Inside a robot joint, three wires must pass through a motor shaft that spins at up to 2,020 rpm, while the output slowly turns their front end and the housing holds their rear end still. Design the tube that shields them and carries the output encoder's ring. Measure from the inner face of the output flange: the flange has a 25 mm bore, 9.8 mm deep. Going rearward, the motor shaft, 28 mm in bore, lies from 6 to 136.7 mm. The encoder ring, 25.04 mm in bore, needs a stop at 137.7 mm and has an M2 set screw at 141.2 mm; a 6805 bearing (25 mm bore) sits from 144.2 to 151.2 mm. A rubber cable grip for a 21 mm hole is pushed into the flange end, and a V-ring seal sits on the tube beside the flange. Grease is near. The need is 100 a year.

The tube has little load but must run inside a fast shaft without touching it. I turn it from drawn 304 tube, which doesn't rust and is at most weakly magnetic beside the encoder's magnets.

It is 161 mm long with a 21 mm bore for the grip. The body is 26 mm outside, which leaves 1 mm all round in the motor shaft and a 2.5 mm wall. A thicker body would eat that gap, and a body of 25 mm would have no shoulders.

Those shoulders do the locating. At the front the tube steps down to 24.96 mm and is bonded into the flange, with 0.04 mm for the adhesive. At the rear it steps to 25.01 mm, a light press for the bearing, and the step stops the encoder ring at 137.7 mm.

A flat 0.4 mm deep and 3 mm long takes the set screw's tip, so its burr can't jam the ring when it is drawn off. Both ends of the bore are chamfered 0.5 mm to spare the wires.

The part in build123d (millimetres):

```python
"""Cable tube 32. The hollow output shaft: it shields the wires from the rotor and carries the output encoder's ring.
z points toward the output, and the output flange's inner face lies at z = 91.2."""

import math
from dataclasses import dataclass
from build123d import *

BEARINGS = {6802: (15, 24, 5), 6804: (20, 32, 7), 6805: (25, 37, 7), 6806: (30, 42, 7), 6808: (40, 52, 7)}
PILOT_PLAY = 0.04
GLUE_PLAY = 0.04
BEARING_PRESS = 0.01
LARGE_PILOT, LARGE_PILOT_PLAY = 80, 0.1  # play of the spigots from this diameter on
SEAT_PLAY = 0.025
SNAP_T = 1.5
SNAP_GROOVE = 1.6
LEAD_IN = 0.5
RUNNING_GAP = 1
BAND_SEAT = 1
LEDGE = 4
O_RING_SEAT = 1.2
SEAL_W = 5
SNAP_ROOM = 1.8
BEARING_LIP = 1.5
SHIELD_FLANGE = 5
SHIELD_SPIGOT = 4.5
GEAR_BOSS = 3
RING_HUB_WALL = 4
RING_HUB_L = 3
RING_FLAT = 0.4
V_RING_H = 6
CARRIER_T = 3
SPACER_L = 6
BOARD_T = 1.6
HEAD_T = 2.5
BRIDGE_T = 2
LANE_GAP = 1


def pilot_play(d):
    return LARGE_PILOT_PLAY if d >= LARGE_PILOT else PILOT_PLAY


@dataclass(frozen=True)
class Socket:
    """The end of a link that takes the next one's spigot, with radial screws under a band. z = 0 is its face, and z points in."""
    outside: float
    bore: float
    depth: float
    screw: int
    count: int

    band = property(lambda k: {3: 9, 4: 11.5}[k.screw])  # wide enough to cover screws that keep clear of the rim
    row = property(lambda k: {3: 5, 4: 6.5}[k.screw])
    screw_length = property(lambda k: {3: 8, 4: 10}[k.screw])
    seat = property(lambda k: k.outside - 2 * BAND_SEAT)
    spigot = property(lambda k: k.bore - pilot_play(k.bore))
    throat = property(lambda k: k.bore - 2 * LEDGE)


SHOULDER_SOCKET = Socket(150, 140, 14, 4, 16)


@dataclass(frozen=True)
class JointSize:
    """A size of joint. Its pieces share one origin, where the barrel's axis (z, toward the output) meets the branch's (x)."""
    gear: int
    # housing and cap
    belly: float
    front_d: float
    cap_d: float
    front: float
    back: float
    reach: float
    cap_near: float
    cap_far: float
    blend: float
    cap_edge: float
    wall: float
    branch: Socket
    output: Socket
    # strain wave gear with its crossed roller bearing
    ring_d: float
    ring_t: float
    ring_circle: float
    gear_l: float
    out_d: float
    out_circle: float
    wave_d: float
    bolt: int
    bolts: int
    ring_bolt_l: float
    out_bolt_l: float
    recess: float
    # motor
    casing_d: float
    casing_flange: float
    stator_d: float
    rotor_d: float
    stack: float
    coil: float
    bearing: int
    shaft_end: float
    shaft_bore: float
    screw: float
    # brake, encoders and wiring
    brake_d: float
    brake_l: float
    brake_screw_l: float
    encoder_d: float
    tube_bearing: int
    tube_bore: float
    wire: float
    tube_wire: float

    # stations along the axis, from the output to the cap
    flange_z = property(lambda s: s.front + RUNNING_GAP)
    mouth_z = property(lambda s: s.flange_z + s.output.depth)
    out_z = property(lambda s: s.flange_z + s.recess)
    wave_z = property(lambda s: s.out_z + O_RING_SEAT - V_RING_H)
    gear_z = property(lambda s: s.out_z - s.gear_l)
    seat_z = property(lambda s: s.gear_z - s.casing_flange)
    web_z = property(lambda s: s.seat_z - 2 * s.casing_flange)
    boss_z = property(lambda s: s.gear_z + GEAR_BOSS)
    seal_z = property(lambda s: s.boss_z - O_RING_SEAT - SEAL_W)
    snap_z = property(lambda s: s.seal_z - SNAP_ROOM)
    snap_groove = property(lambda s: (s.snap_z + SNAP_T - SNAP_GROOVE, s.snap_z + SNAP_T))
    front_bearing_z = property(lambda s: s.snap_z - BEARINGS[s.bearing][2])
    floor_z = property(lambda s: s.front_bearing_z - BEARING_LIP)
    stack_top = property(lambda s: s.floor_z - 1 - s.coil)
    stack_z = property(lambda s: s.stack_top - s.stack)
    shield_top = property(lambda s: s.stack_z - s.coil - 1)
    casing_z = property(lambda s: s.shield_top - SHIELD_SPIGOT)
    rear_bearing_z = property(lambda s: s.shield_top - BEARINGS[s.bearing][2])
    shield_z = property(lambda s: s.casing_z - SHIELD_FLANGE)
    brake_z = property(lambda s: s.shield_z - s.brake_l)
    hub_z = property(lambda s: s.brake_z - 0.5)
    shaft_z = property(lambda s: s.hub_z - 4)
    track_z = property(lambda s: s.shaft_z - 3)
    carrier_top = property(lambda s: s.track_z - 1 - HEAD_T)
    carrier_z = property(lambda s: s.carrier_top - CARRIER_T)
    tube_z = property(lambda s: s.carrier_top - 1 - BEARINGS[s.tube_bearing][2])
    board_top = property(lambda s: s.carrier_z - SPACER_L)
    board_z = property(lambda s: s.board_top - BOARD_T)
    bridge_z = property(lambda s: s.board_z - SPACER_L - BRIDGE_T)
    # diameters that follow from the others
    ring_pilot = property(lambda s: s.ring_d - pilot_play(s.ring_d))
    post_circle = property(lambda s: (s.casing_d + s.stator_d) / 2)
    board_d = property(lambda s: s.post_circle + 2 * s.screw + 2)
    board_hole = property(lambda s: s.tube_bore + 2)
    rotor_seat = property(lambda s: BEARINGS[s.bearing][0] + 3)
    lip_d = property(lambda s: BEARINGS[s.bearing][0] + 5)
    flange_o_ring = property(lambda s: s.wave_d + 4)
    tube_end = property(lambda s: BEARINGS[s.tube_bearing][0])
    ring_hub = property(lambda s: s.tube_end + 2 * RING_HUB_WALL)
    carrier_boss = property(lambda s: BEARINGS[s.tube_bearing][1] + SEAT_PLAY + 5)
    brake_circle = property(lambda s: s.brake_d - 2 * s.screw - 1)
    wire_way = property(lambda s: s.board_d / 2 + 1.2 + s.wire / 2)
    lane = property(lambda s: s.tube_wire + LANE_GAP)
    seam = property(lambda s: Plane((0, 0, (s.cap_near + s.cap_far) / 2 - s.back), x_dir=(s.belly, 0, s.cap_near - s.cap_far), z_dir=(s.cap_far - s.cap_near, 0, s.belly)))
    socket_at = property(lambda s: Pos(s.reach, 0, 0) * Rot(0, -90, 0))

    def radius(s, z):
        """The crowned outside of the barrel."""
        known = ((s.front, s.front_d / 2), (BELLY_Z, s.belly / 2), (-s.back, s.cap_d / 2))
        return sum(r * math.prod((z - b) / (a - b) for b, _ in known if b != a) for a, r in known)


BELLY_Z = 15
SIZE_32 = JointSize(
    32, belly=155, front_d=151, cap_d=136, front=86, back=110, reach=102, cap_near=20, cap_far=84, blend=10, cap_edge=6, wall=5, branch=SHOULDER_SOCKET, output=SHOULDER_SOCKET,
    ring_d=142, ring_t=24, ring_circle=132, gear_l=42, out_d=110, out_circle=100, wave_d=80, bolt=5, bolts=12, ring_bolt_l=40, out_bolt_l=14, recess=3,
    casing_d=118, casing_flange=6, stator_d=104, rotor_d=66, stack=30, coil=7, bearing=6808, shaft_end=36, shaft_bore=28, screw=3,
    brake_d=92, brake_l=20, brake_screw_l=25, encoder_d=64, tube_bearing=6805, tube_bore=21, wire=3.4, tube_wire=3.4)


def broken(points):
    """The corners of a section; (r, z, c) is chamfered by c."""
    out = []
    for before, p, after in zip(points[-1:] + points[:-1], points, points[1:] + points[:1]):
        if len(p) == 2:
            out.append(p)
        else:
            out += [tuple(p[i] + (q[i] - p[i]) * p[2] / math.dist(p[:2], q[:2]) for i in (0, 1)) for q in (before, after)]
    return out


def spun(points, mode=Mode.ADD):
    """Revolves a section (r, z) about z."""
    with BuildSketch(Plane.XZ) as section:
        Polygon(*broken(list(points)), align=None)
    return revolve(section.sketch, Axis.Z, mode=mode)


def slab(size, x=0, y=0, z=0, mode=Mode.ADD):
    """A box that stands on z."""
    with Locations((x, y, z)):
        return Box(*size, align=(Align.CENTER, Align.CENTER, Align.MIN), mode=mode)


def tube_section(s):
    body, top = s.tube_end / 2 + 0.5, s.mouth_z
    rear, front, shoulder = (s.tube_end + BEARING_PRESS) / 2, (s.tube_end - GLUE_PLAY) / 2, s.out_z + O_RING_SEAT
    return [(rear, s.tube_z, 0.3), (rear, s.shaft_z - 1), (body, s.shaft_z - 1), (body, shoulder), (front, shoulder), (front, top, 0.3), (s.tube_bore / 2, top, LEAD_IN), (s.tube_bore / 2, s.tube_z, LEAD_IN)]


s = SIZE_32

with BuildPart() as tube:
    spun(tube_section(s))
    slab((2, s.tube_end, RING_HUB_L), x=RING_FLAT - 1 - s.tube_end / 2, z=s.track_z - RING_HUB_L, mode=Mode.SUBTRACT)  # for the ring's set screw

result = tube.part
```
